- A plastic bowl of balls sits on an upright aluminium tube. This part keeps it from lifting off or turning, and lets it be taken off for cleaning.
- Datum: the foot of the bowl's spigot, z = 0, and the tube's axis.
- Tube: 47.625 mm outside, 2.1 mm wall, up to z = 22. Balls run inside, so nothing may enter it.
- Spigot: ABS, round the tube; 53.0 mm outside at its foot, 53.3 at z = 17. It may be drilled.
- The bowl widens above z = 24. A cover lies 19 mm below the spigot.
- Load: bowl and balls about 7 N, a stirrer's 0.5 N m, and hands that lean on the rim.
- One common hand tool.
- Quantity: 2,000 a year.

A set screw against the tube holds the bowl both ways, but ABS is a poor place for its thread and would split under it. So the thread goes into a metal ring round the spigot, and the ring takes the screw's push, chiefly in bending, for it is pulled between the screw and the spigot's far side.

The bore is 53.4 mm, just over the spigot's 53.3. The outside is 62 mm, so the wall is 4.3 mm and an M4 screw gets six turns of thread. The ring is 17 mm high, which keeps it below the bowl's cone, and the screw sits at mid-height. It passes through a hole in the spigot and presses on the tube's outside; the 2.1 mm wall keeps it away from the balls.

The stirrer's 0.5 N m needs 0.5 / 0.0238 = 21 N of friction at the tube's surface. If only the screw's tip grips, with a coefficient of 0.2, that takes a push of 21 / 0.2 = 105 N, which a hexagon key easily gives. This push bends the ring with 0.318 x 105 x 28.85 = 963 N mm; beside the screw's hole the section is 13 x 4.3² / 6 = 40 mm³, so the stress is 24 MPa, which is little for aluminium. But the key can give far more: 20 N at the end of a 50 mm key is 1 N m, a push of about 1 / (0.2 x 0.004) = 1,250 N, and the ring's 286 MPa is then past the yield of 6061-T6, about 275 MPa. So the screw is tightened with two fingers only, to about 0.3 N m: this gives a push of 375 N, 75 N of friction and 86 MPa.

Turning from aluminium tube needs no mould and wastes little. Both outer edges have 1 mm chamfers.

The part in FreeCAD (millimetres):

```python
"""Neck ring."""

import FreeCAD as App
import Part
from FreeCAD import Vector

SPIGOT_D = 53
RING_D = 62
RING_H = 17


def turned(profile):
    """A body of revolution about Z through (diameter, z)."""
    points = [Vector(d / 2, 0, z) for d, z in profile]
    face = Part.Face(Part.makePolygon(points + points[:1]))
    return face.revolve(Vector(0, 0, 0), Vector(0, 0, 1), 360)


RING_BORE, RING_OUTSIDE = SPIGOT_D + 0.4, [(RING_D - 2, RING_H), (RING_D, RING_H - 1), (RING_D, 1), (RING_D - 2, 0)]

ring = turned([(RING_BORE, RING_H), *RING_OUTSIDE, (RING_BORE, 0)])
ring = ring.cut(Part.makeCylinder(4 / 2, RING_D, Vector(0, 0, RING_H / 2), Vector(0, 1, 0)))  # M4

result = ring
Part.show(result)
```
